A small fan's rotor runs in two ball bearings, and this piece holds them in line and carries the motor's stator. z is measured along the axis from the fan's outlet face.

- Bearings: 3 x 8 x 4 mm, bonded in, at z 3 to 7 and z 21 to 25. Only their outer rings, outside 6.8 mm diameter, may be touched.
- A 3 mm shaft passes through.
- The plastic motor base is moulded round the piece from z 3 to 7.5 and ends there in a flat face.
- The stator slides on from the inlet end and is glued. Its bore is 10.05 mm from z 11.5 to 25, and 12.4 mm from z 8.5 to 11.5. A circuit board with a 12.4 mm hole lies below it.
- Loads: 0.02 N·m of motor torque, 2.9 N of bearing preload, and pushes on the rotor toward the outlet.
- The two bearing seats must be true to each other within 0.01 mm.
- 200,000 a year, in air of 45 °C.

Two true seats in a thin tube call for turning. I choose brass C360, which cuts fast and cleanly from bar.

The outside is 10 mm, for the stator's 10.05 mm bore. The seats are 8.02 mm, which leaves 0.02 mm for the bond, and the wall there is about 1 mm. Between them the bore steps down to 6.8 mm. The two shoulders space the outer rings 14 mm apart and touch nothing else.

A 12 mm collar from z 7.5 to 11 stands on the flat end of the plastic boss. A push toward the outlet therefore goes into the plastic over 35 mm², not only into the grip round the tube. The collar passes inside the 12.4 mm holes of board and stator.

Each seat has a 0.2 mm lead-in for its bearing, and the outer edges of the tube's two ends are broken by 0.3 mm; the collar's edges are left square. The length held in plastic gets a diamond knurl against the motor's torque. The piece is turned from both ends, in collets that hold the seats true.

The part in CadQuery (millimetres):

```python
"""Bearing tube."""

import cadquery as cq

WELL_H = 3
BOSS_H = 7.5
BEARING_D = 8
BEARING_W = 4
TUBE_D, TUBE_TOP, TUBE_STEP_D, COLLAR_D, COLLAR_TOP, EDGE, SEAT_LEAD = 10, 25, 6.8, 12, 11, 0.3, 0.2
BEARING_PLAY = 0.02


def turned(*outline):
    """A solid of revolution about z from (radius, z) corners."""
    return cq.Workplane("XZ").polyline(outline).close().revolve(360, (0, 0), (0, 1))


r, seat, step = TUBE_D / 2, (BEARING_D + BEARING_PLAY) / 2, TUBE_STEP_D / 2

result = turned(
    (seat, WELL_H + SEAT_LEAD), (seat + SEAT_LEAD, WELL_H), (r - EDGE, WELL_H), (r, WELL_H + EDGE), (r, BOSS_H),
    (COLLAR_D / 2, BOSS_H), (COLLAR_D / 2, COLLAR_TOP), (r, COLLAR_TOP), (r, TUBE_TOP - EDGE), (r - EDGE, TUBE_TOP),
    (seat + SEAT_LEAD, TUBE_TOP), (seat, TUBE_TOP - SEAT_LEAD),
    (seat, TUBE_TOP - BEARING_W), (step, TUBE_TOP - BEARING_W), (step, WELL_H + BEARING_W), (seat, WELL_H + BEARING_W),
)
```
